The rear end of a robot's hitch is open under its roof. Close the upper part of it, and carry a safety laser scanner there that looks backward.

Work from the line of two M4 threads in the roof's rear edge, 45 mm to each side of the middle. The roof is 12 mm thick, with its top 6 mm above that line. The hitch's side plates are 6 mm thick and 140 mm apart over their outsides, and end flush with the roof.

The scanner weighs 0.8 kg. Its case is 80 mm wide, 52 high and 80 deep, with a hood on top. Its back has four M4 threads, at ±28 mm sideways and ±14 mm in height about a point 33 mm below the line. Below, a clamp jaw moves with its top 91 mm under the line. The head of a pin stands 3 mm above that top, and fingers need 25 mm over it. Splashes, daily wiping, 30 a year.

This is a cover that also has to hold 0.8 kg, and a flat sheet does both. I use 2 mm aluminium, laser-cut and powder coated against splashes and wiping.

The sheet is 140 mm wide, so it laps on the rear edges of both side plates. Its top is level with the roof. It ends 63 mm below the screw line, 4 mm under the scanner's case, and leaves 28 mm above the jaw and 25 mm above its pin's head. That is just what fingers need, so the lid must not get longer.

Two 4.5 mm holes take the screws into the roof. The scanner hangs out behind: 8 N at 40 mm is 0.3 Nm. That presses the lid's lower end against the side plates and pulls at the two top screws with only about 5 N, so no screws are needed lower down.

Four more 4.5 mm holes match the scanner's threads. Its screws come from inside, so the scanner goes onto the lid first, and both are fitted and removed as one unit.

The part in FreeCAD (millimetres):

```python
"""Scanner lid."""

import FreeCAD as App
import Part
from FreeCAD import Vector

SKIN = 2
SCANNER_SCREWS = [(x, y) for x in (-28, 28) for y in (-14, 14)]
HITCH_W = 140
HITCH_TOP = 285
HITCH_PLATE_T = 12
LID_SCREW_X = 45
REAR_LID_H = 69
REAR_SCANNER_Z = 246
CLEAR = {3: 3.4, 4: 4.5, 5: 5.5, 6: 6.6, 8: 9, 10: 11}  # ISO 273 medium
SIDES = (1, -1)


def holes(shape, places, d):
    return shape.cut([Part.makeCylinder(d / 2, SKIN + 2, Vector(x, y, -1)) for x, y in places])


def mirrored(spots):
    return [(s * x, y) for x, y in spots for s in SIDES]


def spread(at, spots):
    return [(at[0] + x, at[1] + y) for x, y in spots]


ROOF_MID = HITCH_TOP - HITCH_PLATE_T / 2


def lid_blank(height):
    """Hangs from the line of its screws."""
    blank = Part.makeBox(HITCH_W, height, SKIN, Vector(-HITCH_W / 2, HITCH_PLATE_T / 2 - height, 0))
    corners = [e for e in blank.Edges if abs(e.BoundBox.ZLength - SKIN) < 0.01]
    blank = blank.makeFillet(2, corners)
    return holes(blank, mirrored([(LID_SCREW_X, 0)]), CLEAR[4])


lid = lid_blank(REAR_LID_H)
lid = holes(lid, spread((0, REAR_SCANNER_Z - ROOF_MID), SCANNER_SCREWS), CLEAR[4])

result = lid
Part.show(result)
```
